An air cylinder pushes between two robot links whose faces lie 30 mm apart. It needs a pivot at each end, one on each link, and I'd like the same piece to serve both.

Both pivots are bored 8 mm, and their middles must sit 15 mm from the link's face. They differ otherwise. The rod end has a swivelling ball 12 mm wide, whose ball must be held still. The cylinder's own eye is 11 mm wide and has to turn freely on its bronze bush. Each link offers one M5 thread at the spot: right through 8 mm of metal for the rod end, 11 mm deep for the cylinder's eye.

The push is 150 N, reversing never, with slow swinging all day. Some solvent mist gets in. Fitters will take the cylinder out on site, sideways, after venting it. Two per arm, sixty a year.

One length can do both jobs if it falls between the two widths. A 9 mm collar puts the 12 mm ball at 9 to 21 mm, centred on 15. The pin ends at 20.8 mm, so a screw head bears on the ball and clamps it. The 11 mm eye gets 11.8 mm between collar and head, and turns freely.

The pin is a sleeve with a 5.2 mm hole for an M5 x 30 button-head screw. That head is 9.5 mm across and overlaps the 8 mm bores by 0.75 mm all round. A cap head, at 8.5 mm, would barely catch the ball. The screw reaches about 9 mm into the links, so it comes 1 mm out of the open thread and stops short of the blind one's end. Set the links at 90° to each other, so that neither pin faces the other link and the screws have room to come out. Take out the screw and the joint slides off sideways, together with its pin.

The journal is 7.95 mm. At the collar, 150 N acts 6 mm away: 900 N mm on 40 mm³ is 22 MPa. The collar is 14 mm across, so it stands firmly on the link. The 2,250 N mm at its foot needs about 1.1 kN of preload to stay shut, and an M5 gives several times that.

It is turned from 303 stainless, which machines easily and doesn't rust in the bush.

The model, in CadQuery:

```python
"""Strut pin. Its screw clamps the rod end's ball, and leaves the cylinder's narrower eye free."""

import cadquery as cq

ELBOW_GAP = 30
LEAD_IN = 0.5
PLAY = 0.05
STRUT_PIN, STRUT_PIN_BORE, STRUT_COLLAR, STRUT_PIN_LENGTH = 8, 5.2, 14, 20.8
BALL_WIDTH = 12

collar, journal = (ELBOW_GAP - BALL_WIDTH) / 2, STRUT_PIN - PLAY
pin = (
    cq.Workplane("XY")
    .circle(STRUT_COLLAR / 2)
    .extrude(collar)
    .faces(">Z")
    .edges()
    .chamfer(LEAD_IN)
    .faces(">Z")
    .workplane()
    .circle(journal / 2)
    .extrude(STRUT_PIN_LENGTH - collar)
    .faces(">Z")
    .edges()
    .chamfer(0.3)
    .faces(">Z")
    .workplane()
    .hole(STRUT_PIN_BORE)
)

result = pin
```
